Staff must see from above that a serving arm is live, by a ring of blue LEDs under a light-passing disc in its top cap. The cap has a recess 62.2 mm across with a ledge round a 56 mm opening; measured up from that ledge, the cap's own surface stands 1.6 mm high at the recess and its curve would reach 2.4 mm at the middle, while the lamp board lies 7.6 mm below. The disc bears no load but wiping and a hand's touch, must keep out steam and splashes, and is needed 1,000 times a year.

Single LEDs would show as dots through a clear disc only 7.6 mm above them, so I use a diffusing polycarbonate. It is tough enough for a hand leaning on it. Injection moulding gives the curved top directly.

The disc is 62 mm across, which leaves 0.1 mm all round for placing, and rests on a 3 mm wide ledge. That ring is where it is glued, and the glue is also the seal, so the disc needs no screws or clips. It is 1.5 mm thick at the edge and rises to 2.2 in the middle. It thus follows the cap's curve and lies 0.1 to 0.2 mm below it, with no raised rim to catch a cloth. The edge leans in by 0.05 mm so that it leaves the mould.

The part in build123d (millimetres):

```python
"""Window."""

from functools import cache
from build123d import *

WINDOW_D = 62
WINDOW_T = 1.5


@cache
def make_window():
    """The lit disc in the column's cap, crowned like it."""
    r = WINDOW_D / 2
    with BuildPart() as window:
        with BuildSketch(Plane.XZ):
            with BuildLine():
                Polyline((0, WINDOW_T + 0.7), (0, 0), (r, 0), (r - 0.05, WINDOW_T))
                TangentArc((0, WINDOW_T + 0.7), (r - 0.05, WINDOW_T), tangent=(1, 0))
            make_face()
        revolve(axis=Axis.Z)
    return window.part


result = make_window()
```
